To sit down, the wearer of a locked prosthetic knee pulls a cord up to 3 mm thick, and this part passes the pull on to a latch, 9.92 mm across with a 6.1 mm cross hole. Measured from the latch's centre, it must pass through a slot 7.5 mm wide in a body that ends at 12.25 mm on each side, and rest on cam-shaped cheeks from 12.85 to 23.5 mm without standing out beyond them; an M4 set screw in the latch presses on its middle. The spring behind the latch gives 21 N, the cord must not chafe, sweat is usual, and the yearly need is 1,200.

The pull is small, so strength isn't the issue; the cord's path is. The pin is hollow, with a 3.3 mm bore from end to end, and the cord is looped straight through it. Both mouths are rounded to a polished radius of 0.8 mm, since a plain 45° chamfer would leave two corners at each mouth just where the cord turns up, and these could chafe it. The mouth is thus 4.9 mm across, within an end face of 5.4 mm.

It is 6 mm thick, which fits the latch's hole with 0.1 mm to spare, and 38 mm long. Each end thus lies about 6 mm over its cheek and stays 4.5 mm inside the outer face.

A groove in the middle, 5.4 mm across and 4.15 mm wide, takes the M4 screw's end. It keeps the pin from sliding out, and still leaves 1.05 mm of wall over the bore.

303 stainless turns and drills cleanly, which helps with a long narrow hole drilled from both ends.

The part in build123d (millimetres):

```python
"""Lock pin."""

from build123d import *

LEAD_IN = 0.3
PIN_D = 6
PIN_L = 38
PIN_BORE, PIN_MOUTH_R = 3.3, 0.8  # the release cord is looped through here when the leg is fitted; its mouths are polished
PIN_GROOVE_D, PIN_GROOVE_W = 5.4, 4.15

with BuildPart() as pin:
    Cylinder(PIN_D / 2, PIN_L)
    chamfer(pin.edges().filter_by(GeomType.CIRCLE), LEAD_IN)
    Hole(PIN_BORE / 2)
    fillet(pin.edges().filter_by(GeomType.CIRCLE).group_by(SortBy.RADIUS)[0], PIN_MOUTH_R)
    # Groove for the latch screw
    with BuildSketch():
        Circle(PIN_D)
        Circle(PIN_GROOVE_D / 2, mode=Mode.SUBTRACT)
    extrude(amount=PIN_GROOVE_W / 2, both=True, mode=Mode.SUBTRACT)

result = pin.part
```
